Each outlet of a grease pump ends in a 24° cone fitting to ISO 8434-1, size 6S. This piece draws the steel tube and its ferrule into the cone.

Datum: the fitting's axis and its end face.
- Fitting: outside thread M14 x 1.5, reaching 11 back from the end face.
- Tube: 6 mm outside.
- Ferrule: 10 across, standing 7.5 out of the fitting, with a 45° bevel at the back to be pushed on.
- Pressure: 40 MPa, over a cone mouth of 8.1 mm at most.
- Neighbouring outlets stand about 40 apart, and a spanner must fit between them. The fitting beside it has a hexagon of 17.
- Loosened now and then to bleed the line; dusty halls.
- 6,000 a year.

Pressure pushes tube and ferrule out with 40 × π/4 × 8.1² = 2.1 kN. A hexagon of 17 with an M14 thread leaves 96 mm² of section, so the stress is about 21 MPa. The steel can therefore be chosen for cutting: 11SMnPb30 suits 6,000 turned and tapped pieces a year.

It is made from 17 mm hexagon bar, so the spanner that holds the fitting has a twin for the nut, and no flats are milled. The length is 20.5.

M14 x 1.5 runs 12 deep, followed by a clear bore down to 14.5. There a 45° cone begins that narrows to 6.2 and pushes on the ferrule's bevel. The 6.2 bore guides the tube with 0.1 a side.

Yellow zinc keeps rust off, so that the nut still turns when the line is bled.

The part in OpenSCAD (millimetres):

```openscad
// Tube nut. z = 0 is its open end, which lies 9.5 back from the fitting's end face; z runs outward along the tube.

$fn = 96;
eps = 0.01;

FITTING_AF = 17;
// outlet ISO 8434-1 6S
NUT_THREAD = 14;
NUT_PITCH = 1.5;
NUT_L = 20.5;
LINE_D = 6;
NUT_THREAD_L = 12;
NUT_HOLE_L = 14.5;
NUT_BORE = LINE_D + 0.2;

thread = NUT_THREAD / 2;
core = (NUT_THREAD - NUT_PITCH) / 2;
line = NUT_BORE / 2;

// Hexagon bar with its corners turned off at 30 degrees.
module hexagon(af, z0, z1) {
    r = 0.6 * af;
    edge = 0.1 * af * tan(30);
    intersection() {
        translate([0, 0, z0])
            linear_extrude(z1 - z0)
                circle(r = af / 2 / cos(30), $fn = 6);
        rotate_extrude()
            polygon([
                [0, z0], [af / 2 - 0.1, z0], [r - 0.1, z0 + edge],
                [r - 0.1, z1 - edge], [af / 2 - 0.1, z1], [0, z1]
            ]);
    }
}

difference() {
    hexagon(FITTING_AF, 0, NUT_L);
    rotate_extrude()
        polygon([
            [0, -eps], [thread, -eps], [thread, NUT_THREAD_L],
            [core, NUT_THREAD_L], [core, NUT_HOLE_L],
            [line, NUT_HOLE_L + core - line], [line, NUT_L + eps],
            [0, NUT_L + eps]
        ]);
}
```
